This part carries the printed marks beside the power switch of a window cleaning robot. It lies on a flat sloping floor; u runs down the slope from the foot of the back wall, on the centreline. A trim flange on that wall takes up the first 1.2 mm, and the switch's round bezel, 18 mm across, is centred at u = 24.2. The floor is 36 mm wide at u = 0, spreads by 22° a side and is rounded into its side walls with a 1.5 mm radius. Fingers, damp and glass cleaner rub over it. The yearly need is 60,000.

Between the trim and the switch's bezel there are 14 mm of flat floor, and the marks have to fit in that strip.

The label runs from u = 3 to u = 14. That leaves 1.8 mm to the trim and 1.2 mm to the bezel, enough to place it by hand without riding up on either.

It is 30 mm wide at the top and 32 mm at the bottom, so its sides open slightly with the floor's. It stays clear of the rounded edges, where a film would lift.

PET film, 0.3 mm thick, takes print, resists cleaner and lies flat under its adhesive. A steel-rule die cuts the outline, and 1 mm corner radii keep the corners from peeling.

The model, in FreeCAD:

```python
"""Label."""

import FreeCAD as App
import Part
from FreeCAD import Vector

RECESS_X = 60
LABEL_X, LABEL_HALF, LABEL_T = (63, 74), 15, 0.3


def outline(points):
    corners = [Vector(x, y, 0) for x, y in points]
    return Part.Face(Part.makePolygon(corners + corners[:1]))


near, far = (x - RECESS_X for x in LABEL_X)
face = outline([(near, -LABEL_HALF), (far, -LABEL_HALF - 1), (far, LABEL_HALF + 1), (near, LABEL_HALF)])
label = face.extrude(Vector(0, 0, LABEL_T))
upright = [e for e in label.Edges if abs(e.CenterOfMass.z - LABEL_T / 2) < 1e-4]
label = label.makeFillet(1, upright)

result = label
Part.show(result)
```
